- Holds the tuning pegs at the end of a lute's neck.
- Datum: middle of the head's front face where it meets the neck.
- The neck there is 27.9 mm wide and 29.3 mm deep including a 4.5 mm facing. Behind the facing it has a slot through its depth, 20 mm wide at the mouth and 55 mm long, closing 5° a side. Its corners, at mouth and end, are rounded to a 5.5 mm radius.
- Seven pegs with a 1:30 taper, 7 mm thick where they enter and 25 mm deep. Their grips are 20 mm across, and fingers need 15 mm between them. Strings wind on from 2 mm outside the wood.
- The nut fills the last 4 mm between the facing and the head. Strings cross its edge at the head 0.3 mm above the facing and must leave it at least 8° downward.
- The head may add at most 220 mm to the length.
- A 0.8 mm cord at the far end hangs the instrument, 12 N.
- Loads: 50 N a string; a 50 N knock at the tip.
- 300 a year.

Seven pegs in one row would overrun the 220 mm. I put four in front at a 37 mm pitch and three at the side, halfway between them. Grips in a row are then 17 mm apart, and about 12 mm of wood stays between crossing holes. The head is 190 mm long plus a rounded tip.

It tilts back 12 degrees. The string to the nearest front peg, 35 mm along, leaves the nut at about 9 degrees; a tilt of 9 degrees would give under 7.

The head is mahogany, routed, with a V tongue that fills the neck's slot and is glued. String pull drives it tighter. A knock puts 10 N m on its root, and a 20 x 19 mm rectangle within that section carries this at 8.3 MPa.

The peg holes are cones with the pegs' own 1:30 taper, left bare so that friction holds. A 2 mm hole near the tip takes the cord.

The part in FreeCAD (millimetres):

```python
"""Peg head."""

from math import asin, atan2, cos, hypot, radians, sin, tan
import FreeCAD as App
import Part
from FreeCAD import Vector

BOWL_L, PIVOT_Y = 400, 435
SIDE_ANGLE = 25
GLUE = 0.1  # play of a glued fit
BOARD_T = 4.5
NUT_Y = 800
NECK_W, NECK_DEPTH, NECK_R, EDGE_R = 31, 27.5, 13.5, 1
NUT_SCALE, TIP_SCALE = 0.9, 0.8
HEAD_L = 190
HEAD_TILT = 12
LOOP_Y, LOOP_Z, LOOP_HOLE_D = 186, 17, 2
VEE_W, VEE_L, VEE_ANGLE, VEE_R = 20, 55, 5, 5.5  # the head's V joint, which has play at its tip only
NUT_T = 4
PEG_D = 7
PEG_TAPER = 1 / 30
FIRST_PEG_Y, PEG_PITCH, SIDE_PEG_Z = 35, 37, 16
RIM_END = PIVOT_Y - (PIVOT_Y - BOWL_L) / cos(radians(SIDE_ANGLE))
NECK_END = NUT_Y + NUT_T + GLUE


def line(start, end):
    return Part.LineSegment(start, end).toShape()


def arc(start, middle, end):
    return Part.Arc(start, middle, end).toShape()


def vee(length):
    """The V through the whole depth of the neck; it points to -y from a shoulder at the neck's end."""
    root, tip = VEE_W / 2, VEE_W / 2 - length * tan(radians(VEE_ANGLE))
    outline = Part.makePolygon([Vector(x, NECK_END + y, 0) for x, y in (
        (-tip, -length), (tip, -length), (root, 0), (NECK_W, 0),
        (NECK_W, 1), (-NECK_W, 1), (-NECK_W, 0), (-root, 0), (-tip, -length),
    )])
    block = Part.Face(outline).extrude(Vector(0, 0, NECK_DEPTH))
    corners = [
        edge for edge in block.Edges
        if edge.BoundBox.ZLength > NECK_DEPTH / 2 and abs(edge.CenterOfMass.x) < root + 1
    ]
    return block.makeFillet(VEE_R, corners)


def neck_scale(y):
    return 1 + (NUT_SCALE - 1) * (y - RIM_END) / (NECK_END - RIM_END)


def head_scale(y):
    return NUT_SCALE + (TIP_SCALE - NUT_SCALE) * y / HEAD_L


def flank_top(size):
    """Where the right flank runs into the round back."""
    half, radius, centre = size * NECK_W / 2, size * NECK_R, size * (NECK_DEPTH - NECK_R)
    lean = atan2(half, centre) - asin(radius / hypot(half, centre))
    return radius * cos(lean), centre + radius * sin(lean)


BEND = EDGE_R * (1 - cos(radians(45)))  # from the sharp corner to the middle of its rounding, in x and z


def neck_section(size):
    """Round back, leaning flanks, and the facing below the origin."""
    half = size * NECK_W / 2
    x, z = flank_top(size)
    right_top, left_top = Vector(x, 0, z), Vector(-x, 0, z)
    left, right = Vector(-half, 0, 0), Vector(half, 0, 0)
    left_side, left_face = Vector(-half, 0, EDGE_R - BOARD_T), Vector(EDGE_R - half, 0, -BOARD_T)
    right_face, right_side = Vector(half - EDGE_R, 0, -BOARD_T), Vector(half, 0, EDGE_R - BOARD_T)
    return Part.Wire([
        arc(right_top, Vector(0, 0, size * NECK_DEPTH), left_top),
        line(left_top, left),
        line(left, left_side),
        arc(left_side, Vector(BEND - half, 0, BEND - BOARD_T), left_face),
        line(left_face, right_face),
        arc(right_face, Vector(half - BEND, 0, BEND - BOARD_T), right_side),
        line(right_side, right),
        line(right, right_top),
    ])


def neck_form():
    """Neck and facing as one taper, before the joints are cut."""
    sections = [neck_section(neck_scale(y)).translated(Vector(0, y, 0)) for y in (RIM_END, NECK_END)]
    return Part.makeLoft(sections, True, True)


def peg_radius(z):
    return (PEG_D + z * PEG_TAPER) / 2


FRONT_PEGS = [(0, FIRST_PEG_Y + k * PEG_PITCH, 0) for k in range(4)]
SIDE_PEGS = [(NECK_R * head_scale(y), y, SIDE_PEG_Z)
             for y in (FIRST_PEG_Y + (k + 0.5) * PEG_PITCH for k in range(3))]


def peg(middle, direction):
    """1:30 peg taper, growing along the direction."""
    reach = NECK_DEPTH + BOARD_T
    direction = Vector(*direction)
    start = Vector(*middle) - direction * reach
    return Part.makeCone(peg_radius(-reach), peg_radius(reach), 2 * reach, start, direction)


# the head's face lies on z = 0
root_section = neck_section(NUT_SCALE).translated(Vector(0, 0, BOARD_T))
root_section = root_section.rotated(Vector(0, 0, 0), Vector(1, 0, 0), -HEAD_TILT)
tip_section = neck_section(TIP_SCALE).translated(Vector(0, HEAD_L, BOARD_T))
loft = Part.makeLoft([root_section, tip_section], True, True)

# a true plane for the face, so that it becomes one with the face of the tip
root_flat = NUT_SCALE * NECK_W / 2 - EDGE_R
tip_flat = TIP_SCALE * NECK_W / 2 - EDGE_R
flat = Part.Face(Part.makePolygon([
    Vector(-root_flat, 0, 0), Vector(root_flat, 0, 0),
    Vector(tip_flat, HEAD_L, 0), Vector(-tip_flat, HEAD_L, 0), Vector(-root_flat, 0, 0),
]))
upper_faces = sorted(loft.Faces, key=lambda face: face.CenterOfMass.z)[1:]
skin = Part.Compound([flat] + upper_faces)
skin.sewShape()
head = Part.Solid(skin.Shells[0])

# the tip's section, turned round its middle
tip_half = TIP_SCALE * NECK_W / 2
tip_r, tip_centre = TIP_SCALE * NECK_R, TIP_SCALE * (NECK_DEPTH - NECK_R)
x, z = flank_top(TIP_SCALE)
halfway = (atan2(z - tip_centre, x) + radians(90)) / 2
bottom, top = Vector(0, 0, -BOARD_T), Vector(0, 0, TIP_SCALE * NECK_DEPTH)
face_end, side_start = Vector(tip_half - EDGE_R, 0, -BOARD_T), Vector(tip_half, 0, EDGE_R - BOARD_T)
side_end, flank_end = Vector(tip_half, 0, 0), Vector(x, 0, z)
tip_profile = Part.Wire([
    line(bottom, face_end),
    arc(face_end, Vector(tip_half - BEND, 0, BEND - BOARD_T), side_start),
    line(side_start, side_end),
    line(side_end, flank_end),
    arc(flank_end, Vector(tip_r * cos(halfway), 0, tip_centre + tip_r * sin(halfway)), top),
    line(top, bottom),
])
tip_end = (
    Part.Face(tip_profile)
    .revolve(Vector(0, 0, 0), Vector(0, 0, 1), 180)
    .translated(Vector(0, HEAD_L, BOARD_T))
)
head = head.fuse(tip_end).removeSplitter()

tongue = (
    neck_form()
    .common(vee(VEE_L - GLUE))
    .translated(Vector(0, -NECK_END, BOARD_T))
    .rotated(Vector(0, 0, 0), Vector(1, 0, 0), -HEAD_TILT)
)
head = head.fuse(tongue).removeSplitter()

for place in FRONT_PEGS:
    head = head.cut(peg(place, (0, 0, -1)))
for place in SIDE_PEGS:
    head = head.cut(peg(place, (1, 0, 0)))

loop_hole = Part.makeCylinder(
    LOOP_HOLE_D / 2, 2 * NECK_W, Vector(-NECK_W, LOOP_Y, LOOP_Z), Vector(1, 0, 0)
)
result = head.cut(loop_hole)
Part.show(result)
```
